One washer serves two places on a small vehicle's front axle, both under an M16 lock nut of 24 mm across flats.

- Wheel hub, two per vehicle: it presses on the inner ring of a ball bearing, 25 mm bore and 33.6 mm over its shoulder. The shaft's 25 mm seat ends 3 mm below the ring's face. The outer ring and the seal must stay free.
- Steering pivot, two per vehicle: it presses on a plate end 36 mm wide, round a 20 mm hole. The pin's 20 mm shank ends 0.2 mm below that face.
- Clamping force: 8 kN.
- Wet and salty.
- 800 a year.

At the hub, the nut is narrower than the bearing's bore, so the washer must carry its force outward to the ring. That bends it like a small plate.

The outside is 33 mm: wide enough to cover the ring's face, yet inside its 33.6 mm shoulder, so it can't rub on the seal. It also fits the 36 mm plate end. The bore is 16.5 mm for the M16 thread.

Thickness follows from bending. The force moves out by about 4.5 mm, so the stress at the bore is 6 × 8,000 × 4.5 / (2π × 8.25 × 5² × ln 2) = 240 MPa. A common 3 mm washer would see 2.8 times that and dish.

A standard M16 washer is only 30 mm wide and 3 mm thick, so this one is turned from free-cutting bar, with 0.5 mm chamfers, and zinc plated.

The model, in FreeCAD:

```python
"""Thick washer."""

import FreeCAD as App
import Part
from FreeCAD import Vector

THICK_WASHER_T = 5
EDGE = 0.5  # lead-in chamfer of turned pieces

length = THICK_WASHER_T
bore = 16.5
outside = 33

washer = Part.makeCylinder(outside / 2, length).cut(Part.makeCylinder(bore / 2, length))
rims = [e for e in washer.Edges if isinstance(e.Curve, Part.Circle)]

result = washer.makeChamfer(EDGE, rims)
Part.show(result)
```
